Two of these lugs hold the base of a loader's bucket cylinder on a crossbeam, a 100 mm square tube with 20 mm corner radii that is turned 19° nose down. From the beam's centre, the 30 mm cylinder pin is 145 mm forward and 120 mm up; the cylinder's eye between the lugs is 34 mm wide, its barrel, 80 mm across, begins 60 mm from the pin, and the pin's locking flag needs an M8 thread 40 mm from it, toward the rear and 35° below level. The cylinder pulls or pushes with up to 75 kN along a line about 43° below level, shared by the two lugs, outdoors, and 120 lugs are needed a year.

Each lug takes 37.5 kN about 187 mm off the beam's centre, so 7 kN m has to get into the tube. A tab on one face would put all of that into one short weld. The lug is therefore a plate with a square window, threaded over the beam and welded all round it.

It is 16 mm S355, laser cut. The window is 101.2 square, turned 19° with the beam, and has about 20 mm of metal or more on every side. Cold-formed tube may be 0.8 mm over size, and would not enter a window of 100.4; this one leaves it 0.4 mm of play. A tube 0.8 mm under size has 1 mm all round, which the weld bridges. But in that play the lugs can turn about 2° on the beam, which takes the pin some 6 mm out of place. So while they are welded, a bar through both bores keeps them in line, and a jig on the beam holds the bar 145 mm forward of the beam's centre and 120 mm up. The tube's faces may bulge besides, so measure it before the lugs are cut, and if its widest place is over 100.8, make the window 0.4 mm wider than that.

Round the pin is an eye of 38 mm radius, well short of the barrel at 60. The pin presses with 37.5 kN / (30 × 16) = 78 N/mm², and the metal beside the hole sees 37.5 kN / (46 × 16) = 51 MPa.

The 30 mm bore is reamed in line with its partner after welding, as heat pulls the two apart. At 16 mm the plate also has enough depth for the flag's M8 thread.

CAD program (CadQuery, mm):

```python
"""Tilt lug, seen from the loader's right: X forward, Y up.

The origin is the loader's own, 940 behind the beam's centre and 1160 below it; Z = 0 is the middle of the plate.
"""

from math import asin, atan2, cos, degrees, dist, radians, sin, tan
import cadquery as cq

TILT_BASE = (1085, 1280)
SLIP = 0.4  # play of a tube or spigot in a cut hole
BEAM, BEAM_ANGLE, BEAM_SIZE, BEAM_WALL = (940, 1160), -19, 100, 10
BEAM_OVERSIZE = 0.8  # cold-formed tube may be this much over its size
BEAM_WINDOW = BEAM_SIZE + BEAM_OVERSIZE + SLIP
TILT_LUG_T = 16
PIN_D = 30
FLAG_L = 40


def heading(a, b):
    return degrees(atan2(b[1] - a[1], b[0] - a[0]))


def step(point, length, angle):
    return point[0] + length * cos(radians(angle)), point[1] + length * sin(radians(angle))


def swing(a, b, c):
    """How far the way a, b, c turns left at b."""
    return (heading(b, c) - heading(a, b) + 180) % 360 - 180


def outline(*corners):
    """A closed wire through corners (x, y, radius)."""
    runs = []
    for a, b, c in zip(corners[-1:] + corners, corners, corners[1:] + corners[:1]):
        radius, turn = b[2], swing(a, b, c)
        back = radius * tan(radians(abs(turn)) / 2)
        middle = step(b, radius / cos(radians(turn) / 2) - radius, heading(a, b) + turn / 2 + (90 if turn > 0 else -90))
        runs.append((step(b, -back, heading(a, b)), middle, step(b, back, heading(b, c))))
    wire = cq.Workplane("XY").moveTo(*runs[-1][2])
    for start, middle, end in runs:
        wire = wire.lineTo(*start).threePointArc(middle, end)
    return wire.close()


def eye(before, centre, radius, after):
    """The corner of an anticlockwise outline that wraps a pin at that radius."""
    way_in = heading(before, centre) - degrees(asin(radius / dist(before[:2], centre)))
    way_out = heading(centre, after) + degrees(asin(radius / dist(centre, after[:2])))
    turn = (way_out - way_in) % 360
    return *step(centre, radius / cos(radians(turn / 2)), way_in + turn / 2 - 90), radius


def window(centre, width, height, radius, angle=0):
    return (
        cq.Workplane("XY")
        .box(width, height, TILT_LUG_T)
        .edges("|Z")
        .fillet(radius)
        .rotate((0, 0, 0), (0, 0, 1), angle)
        .translate((*centre, 0))
    )


TILT_FLAG_ANGLE = 215

chin, crest = (1003, 1066), (985, 1308)
lug = (
    outline((849, 1114, 20), (*chin, 20), eye(chin, TILT_BASE, 38, crest), (*crest, 15), (972, 1264, 15), (900, 1258, 20), (870, 1215, 20))
    .extrude(TILT_LUG_T / 2, both=True)
    .cut(window(BEAM, BEAM_WINDOW, BEAM_WINDOW, 2 * BEAM_WALL, BEAM_ANGLE))
    .faces(">Z")
    .workplane(origin=(0, 0, 0))
    .pushPoints([TILT_BASE])
    .hole(PIN_D)
    .faces(">Z")
    .workplane(origin=(0, 0, 0))
    .pushPoints([step(TILT_BASE, FLAG_L, TILT_FLAG_ANGLE)])
    .hole(8)
)

result = lug
```
